When a fuse trips, a small brass trigger jumps up its tube. This part carries the current to the trigger and must let it go. Zero is the top of the trigger's arms, on the axis.

- Trigger: its arms are 3 mm long across the x axis and 0.46 mm thick. Its head, 1.4 × 0.46 mm, rises between them to +1.5. The part is soldered to the arms.
- Spring: 2.4 mm across, on the axis above the head. It pulls with 1.05 N, less 0.127 N for each mm of rise. The trigger must rise at least 6 mm and stay upright.
- Its tongue leaves the melted solder after 2.4 mm.
- Top: a disc with its outer face at +16.8 has slots of 0.3 × 1.6 mm at x = ±2.2. The part is soldered over that face.
- Tube bore: 7 mm.
- Load: 3 A continuous.
- Yearly need: 2,000,000.

The part must conduct well and bend almost freely, so it is annealed copper foil, stamped and bent to a U. One leg stands on each side of the spring. Their drag then adds up on the axis and doesn't tip the trigger.

Each leg is 0.05 × 1.3 mm. I estimate 0.2 N to roll up both, which the spring overcomes for nearly 7 mm. Foil of twice the thickness would need about four times the force. The spring would be down to that after 2 mm, before the tongue is out.

The legs are 4.4 mm apart and clear the spring by almost 1 mm. Bends of 1.5 mm radius at the bottom start the rolling.

A pad, 1.2 × 3 mm, lies on the arms. Its 0.56 × 1.5 mm slot passes the head and leaves foil round it for solder and current. At the top, 2 mm tabs fold inwards over the disc.

The model, in build123d:

```python
"""Heater strip. One leg on each side of the spring, so that their drag lies on its axis. Only their lower halves roll up.

Zero is the middle of the foil's thickness at the pad, 0.025 mm above the top of the trigger's arms.
"""

from build123d import *

LENGTH = 38.1
TUBE_L = 36.3
SEAT_Z = 14.2  # top of the ceramic barrier below the trigger, from the fuse's lower end
SLEEVE_L = 4.7
FLANGE_T = 0.6
TAB_L, FOLD_R = 2, 0.2
FOIL_T, FOIL_W, FOIL_R, LEG_X, PAD_L = 0.05, 1.3, 1.5, 2.2, 1.2  # heater strip, annealed: 0.2 N rolls both legs up
TRIGGER_T = 0.46
TRIGGER_W = 1.4
ARMS_W = 3
ARMS_H = 0.8
FOOT_PLAY = 0.1
DISC_T = 0.3
DISH_H = 0.4
TUBE_Z = (LENGTH - TUBE_L) / 2
WASHER_Z = TUBE_Z - DISC_T
FLANGE_Z = SEAT_Z + SLEEVE_L
TRIGGER_Z = FLANGE_Z + FLANGE_T
FOOT_Z = TRIGGER_Z + ARMS_H + FOIL_T / 2
HEATER_H = LENGTH - WASHER_Z - DISH_H + FOIL_T / 2 - FOOT_Z


def bent_strip(path, thickness, width, radii):
    """A strip along the (x, z) corners of its middle line, with the inside radius of each bend."""
    start, second = (Vector(x, 0, z) for x, z in path[:2])
    with BuildPart() as strip:
        with BuildLine(Plane.XZ) as line:
            FilletPolyline(path, radius=[r + thickness / 2 for r in radii])
        with BuildSketch(Plane(start, x_dir=(0, 1, 0), z_dir=second - start)):
            Rectangle(width, thickness)
        sweep(path=line.wire())
    return strip.part


def heater_path(folded):
    """Middle line of the heater strip: a U with a tab on each leg."""
    tab = [(LEG_X - TAB_L, HEATER_H), (LEG_X, HEATER_H)] if folded else [(LEG_X, HEATER_H + TAB_L)]
    half = [*tab, (LEG_X, 0)]
    return half + [(-x, z) for x, z in reversed(half)]


folded = True

radii = [FOLD_R, FOIL_R, FOIL_R, FOLD_R] if folded else [FOIL_R, FOIL_R]
with BuildPart() as strip:
    add(bent_strip(heater_path(folded), FOIL_T, FOIL_W, radii))
    Box(PAD_L, ARMS_W, FOIL_T)  # lies on the trigger's arms, round its head
    with BuildSketch():
        RectangleRounded(TRIGGER_T + FOOT_PLAY, TRIGGER_W + FOOT_PLAY, FOOT_PLAY)
    extrude(amount=FOIL_T, both=True, mode=Mode.SUBTRACT)

result = strip.part
```
